The forearm of a robot arm ends at the first wrist joint. A flange must turn the plain tube end into an accurate, detachable joint. Datum: the wrist housing's face, z toward the forearm.

- Wrist housing: 76 mm outside, with a socket 62 H7 and 11 mm deep. Six M4 countersunk screws come in radially at z -6, evenly spaced from 30°. The socket's floor has two reamed holes for 3 mm dowels, on a 27 mm radius at 60 and 120°.
- Forearm tube, welded on: 76 mm outside and 68 mm inside, its end at z 6.
- Cables pass through the middle; a clear way of 40 mm is wanted.
- Loads: 30 N m bending, 15 N m twist.
- The wrist must come off and go back without losing its angle.
- 100 a year.

Both neighbours are round, so the flange is turned, from thick 6061-T6 tube that welds to the forearm.

The spigot is 61.97 mm across, a close fit, because the radial screws have to close the socket onto it before they clamp. It is 10.7 mm long in an 11 mm socket. The 0.3 mm gap makes the 76 mm collar seat on the housing's face, which sets the link's length and takes the bending.

A 46 mm bore leaves 8 mm of wall for the six M4 threads and still gives the cables room. The two dowels stand midway between screws, with 2.5 mm of metal on either side. They are 27 mm apart and have less play than the spigot, so if the screws lose their grip, the dowels take the 15 N m alone, as a couple: 15/0.027 = 560 N each. That is 79 MPa of shear in a 3 mm steel dowel and about 70 MPa on the aluminium beside it, which both bear. Both lie on one side, so the wrist fits one way only.

On the other side a 67.8 mm nose enters the tube by 10 mm and centres it for welding. The weld lies only 6 mm from the collar's face and would warp face and spigot, so both are left 0.5 mm oversize and turned to size after welding. Threads and dowel holes are made after that, so heat cannot shift them.

The model, in FreeCAD:

```python
"""Forearm flange."""

import math

import FreeCAD as App
import Part
from FreeCAD import Vector

Z = Vector(0, 0, 1)
FLANGE_PLAY = 0.03
LEAD = 0.5  # lead-in chamfer
FORE_BORE = 68

branch_d = 76
hub_d, hub_t = 62, 11
ring_n, ring_m, ring_z = 6, 4, 6
dowel, key_r, key_angles = 3, 27, (60, 120)
flange_bore = 46
collar = 6
ring_angles = [360 * (k + 0.5) / ring_n for k in range(ring_n)]


def polar(r, angle, z=0):
    return Vector(r * math.cos(math.radians(angle)), r * math.sin(math.radians(angle)), z)


def turned(points, at=Vector(0, 0, 0)):
    """A solid turned about the vertical through a point, from (radius, z) corners."""
    corners = [at + Vector(r, 0, z) for r, z in points]
    return Part.Face(Part.makePolygon(corners + corners[:1])).revolve(at, Z, 360)


def reamed(at, d, depth):
    """Cutter for a reamed hole, drilled on under its reamed length."""
    r, mouth = (d - 0.2) / 2, d / 2
    end = depth + 0.5
    return turned([(0, -0.5), (mouth, -0.5), (mouth, depth), (r, depth), (r, end), (0, end + 0.6 * r)], at)


def broken(profile):
    """A turned profile of (diameter, z) or (diameter, z, chamfer) as plain corners (radius, z)."""
    corners, out = [Vector(p[0] / 2, p[1], 0) for p in profile], []
    for k, (corner, given) in enumerate(zip(corners, profile)):
        neighbours = (corners[k - 1], corners[(k + 1) % len(corners)])
        out += [corner + (n - corner).normalize() * given[2] for n in neighbours] if len(given) > 2 else [corner]
    return [(p.x, p.y) for p in out]


# The end of a link tube: a spigot for a housing's branch below z = 0, a collar, and a nose in the tube.
d, nose = hub_d - FLANGE_PLAY, FORE_BORE - 0.2
profile = [
    (flange_bore, -hub_t + 0.3, LEAD), (d, -hub_t + 0.3, 1), (d, 0), (branch_d, 0, LEAD), (branch_d, collar),
    (nose, collar), (nose, collar + 10, 1), (nose - 6, collar + 10), (nose - 6, collar), (flange_bore, 0),
]

# Threaded holes through the spigot's wall
thread = (hub_d - flange_bore) / 2 + 0.5
holes = [
    Part.makeCylinder(ring_m / 2, thread + 0.5, polar(hub_d / 2 + 0.5, a, -ring_z), polar(-1, a))
    for a in ring_angles
]
# For the two dowels that are pressed into the flange
holes += [reamed(polar(key_r, a, -hub_t), dowel, dowel) for a in key_angles]

piece = turned(broken(profile))
result = piece.cut(holes)
Part.show(result)
```
